This is the first bone of a prosthetic index finger, between knuckle and second joint; 20 a year. Datum: the knuckle pin, z toward the fingertip, y toward the back of the hand.

- The second joint's pin is at z = 32.5. Both pins are 3 × 14 mm steel and lie along x.
- Below, the base has a fork with 10.8 mm between lugs of 4.8 mm radius. It bends 0 to 95°, and its stop face reaches y = 11.5.
- Above, the fingertip has a tongue 10.4 mm wide with the same lug radius. It bends 0 to 90°.
- In the middle of each joint a sleeve 4.6 × 5.4 mm sits on the pin. A rubber strap 5.5 × 2 mm runs behind it; its 9.5 × 3.5 mm head hooks 8.4 mm from the pin.
- Two 0.5 mm tendon strands pass at y = −5.8 at the knuckle and −4.8 at the second joint, pulling 52 N together.

The finger is 14.2 mm wide. The fingertip, ending 41 mm beyond the upper pin, may get 25 N sideways.

Side load is what this piece has to survive: 25 N at 41 mm puts 1 N m into the upper fork, whose two lugs have only 1.7 mm each beside the tongue. So it is printed in solid PETG, lying on its side, with the layers running along the bone and round the lugs. At the knuckle the same push makes 25 N × 73.5 mm = 1.8 N m, so both ends still need a load test.

The lower end is a tongue 10.4 mm wide, with 0.2 mm on each side in the base's fork. Its hole is 3.07 mm, so it turns on the pin. The fork's hole is reamed to 2.97 mm and holds its pin tight.

On the palm side the end faces slope at half of each joint's travel, 47.5° and 45°, and so act as stops. A ridge carries the knuckle's rear face out to 11.5 mm from the pin, to match the base. The body tapers from 18 to 16.6 mm across, with flats 14.2 mm apart. The tendon slot is 3 mm wide, and its mouths are rounded to 3 mm where the strands bend.

CAD program (CadQuery, mm):

```python
"""Index finger phalanx."""

import math
import cadquery as cq

PLAY = 0.2
PIN_FIT = 0.99  # a pin's reamed hole, as a share of the pin
FINGER_WIDTH = 14.2
FIRST_LENGTH = {"little": 24.5, "ring": 37.5, "middle": 43, "index": 32.5}
KNUCKLE_R = 9
JOINT_R = 8.3
FLEXION, KNUCKLE_FLEXION = 90, 95  # the knuckles' last degrees bring the fingertips onto the thumb
CRESCENT_Y = 0.8
LUG_R = 4.8
LUG_PLAY = 0.3
LUG_ROOM, LUG_SPLIT, LUG_GAP = LUG_R + LUG_PLAY, 5.4, 0.2
BUTTRESS_Y, BUTTRESS_LENGTH, BUTTRESS_R = 11.5, 12, 3  # behind a knuckle the faces that stop it reach this far from its pin
JOINT_PIN, JOINT_BORE = (3, 14), 3.07  # the pin is tight in the fork, and the tongue turns on it
POCKET_WIDTH, POCKET_Z = 5.8, 4.6
SLEEVE_D = 4.6
LINK_THICK = 2
LINK_HEAD = (3.5, 9.5)
LINK_SHOULDER, LINK_POCKET, LINK_LIP = 8.4, 4, 0.8  # its heads hook behind shoulders, under lips
TENDON_D = 0.5
CHANNEL = (3, 1.2)
MOUTH_R = 3
KNUCKLE_ARM = 5.8
SECOND_ARM = 4.8


def polar(radius, degrees):
    return radius * math.cos(math.radians(degrees)), radius * math.sin(math.radians(degrees))


def block(xs, ys, zs):
    """A box between two values on each axis."""
    size = [high - low for low, high in (xs, ys, zs)]
    return cq.Workplane().box(*size, centered=False).translate((xs[0], ys[0], zs[0]))


def rod(radius, width):
    """A cylinder along X, centred on the origin."""
    return cq.Workplane("YZ").circle(radius).extrude(width / 2, both=True)


def either_side(width):
    return -width / 2, width / 2


def joint_cut(side, radius, arm, flexion=FLEXION, lug=LUG_R):
    """What a joint at the origin takes from a phalanx: side 1 leaves the tongue above it, side -1 the fork below it. Its faces meet at 0 and at flexion."""
    far = 13
    apex = radius + CRESCENT_Y - 0.1
    crescents = (  # crescents relieve the corners of the notch
        cq.Workplane(cq.Plane((0, CRESCENT_Y, 0), (*polar(1, -155), 0), (*polar(1, 115), 0)))
        .polyline([(apex + 0.25, side * (radius + 1.2)), (apex - 1.5, side * (radius - 5.8)), (far + 2, side * (radius - 5.8))])
        .close()
        .revolve(130, (0, 0, 0), (0, 1, 0))
    )
    cut = (
        cq.Workplane("YZ")
        .polyline([(0, 0), (far, 0), (far, -side * 6), (-far, -side * 6), (-far, side * far * notch_slope(flexion))])
        .close()
        .extrude(far, both=True)
        .union(crescents)
        .cut(rod(lug, 2 * far))
    )
    near, away = (LUG_SPLIT - LUG_GAP, far) if side > 0 else (0, LUG_SPLIT)
    for x in (near, -away):  # room for the other's lugs
        cut = cut.union(rod(lug + LUG_PLAY, away - near).translate((x + (away - near) / 2, 0, 0)))
    cut = (
        cut.union(rod((JOINT_BORE if side > 0 else JOINT_PIN[0] * PIN_FIT) / 2, 2 * far))
        .union(cq.Workplane().box(POCKET_WIDTH, 2 * far, 2 * POCKET_Z))
        .union(rod(lug + LUG_PLAY, POCKET_WIDTH))
    )
    # the tendon's mouth
    y, z = -mouth(arm), side * mouth(arm) * notch_slope(flexion)
    cut = cut.union(
        block(either_side(CHANNEL[0]), (y, -arm), sorted((0, z)))
        .cut(rod(MOUTH_R, 2 * CHANNEL[0]).translate((0, y, z)))
    )
    # The link's slot and the pocket for its head, open to the back
    floor, head, width = SLEEVE_D / 2, sorted((side * LINK_SHOULDER, side * (LINK_SHOULDER + LINK_POCKET))), LINK_HEAD[1] + 0.3
    return (
        cut.union(block(either_side(POCKET_WIDTH), (floor, far), either_side(2 * LINK_SHOULDER)))
        .union(block(either_side(width), (floor, floor + LINK_THICK + PLAY), head))
        .union(block(either_side(width - 2 * LINK_LIP), (floor, far), head))
    )


def notch_slope(flexion):
    return math.tan(math.radians(flexion / 2))


def mouth(arm):
    """How far from a joint's pin, toward the palm, the centre of the tendon mouth's rounding lies."""
    return arm + TENDON_D / 2 + MOUTH_R


def channel(stations):
    """The tendon's way along the palm side, through (z, arm) stations; the tendon bears on its outer wall."""
    outer = [(-arm - TENDON_D / 2, z) for z, arm in stations]
    inner = [(y + CHANNEL[1], z) for y, z in reversed(outer)]
    return cq.Workplane("YZ").polyline(outer + inner).close().extrude(CHANNEL[0] / 2, both=True)


def buttress(side):
    """Stands behind a knuckle, above it (1) or below it (-1), and runs out into the finger's back."""
    depth = 3 * BUTTRESS_R
    section = cq.Sketch().rect(FINGER_WIDTH, depth).vertices().fillet(BUTTRESS_R)
    stations = ((0, BUTTRESS_Y), (side * 1.5, BUTTRESS_Y), (side * BUTTRESS_LENGTH, BUTTRESS_Y / 2))
    return (
        cq.Workplane()
        .placeSketch(*(section.moved(cq.Location(cq.Vector(0, y - depth / 2, z))) for z, y in stations))
        .loft(ruled=True)
    )


length = FIRST_LENGTH["index"]

taper = (KNUCKLE_R - JOINT_R) / length
cone = cq.Solid.makeCone(
    KNUCKLE_R + LUG_ROOM * taper, JOINT_R - LUG_ROOM * taper, length + 2 * LUG_ROOM, pnt=cq.Vector(0, 0, -LUG_ROOM)
)
phalanx = (
    cq.Workplane(obj=cone)
    .intersect(cq.Workplane().box(FINGER_WIDTH, 60, 200))
    .union(buttress(1))
    .cut(joint_cut(1, KNUCKLE_R - taper * KNUCKLE_R, KNUCKLE_ARM, KNUCKLE_FLEXION))
    .cut(joint_cut(-1, JOINT_R + taper * JOINT_R, SECOND_ARM).translate((0, 0, length)))
    .cut(channel([
        (0, KNUCKLE_ARM),
        (mouth(KNUCKLE_ARM) * notch_slope(KNUCKLE_FLEXION), KNUCKLE_ARM),
        (length - mouth(SECOND_ARM), SECOND_ARM),
        (length, SECOND_ARM),
    ]))
)

result = phalanx
```
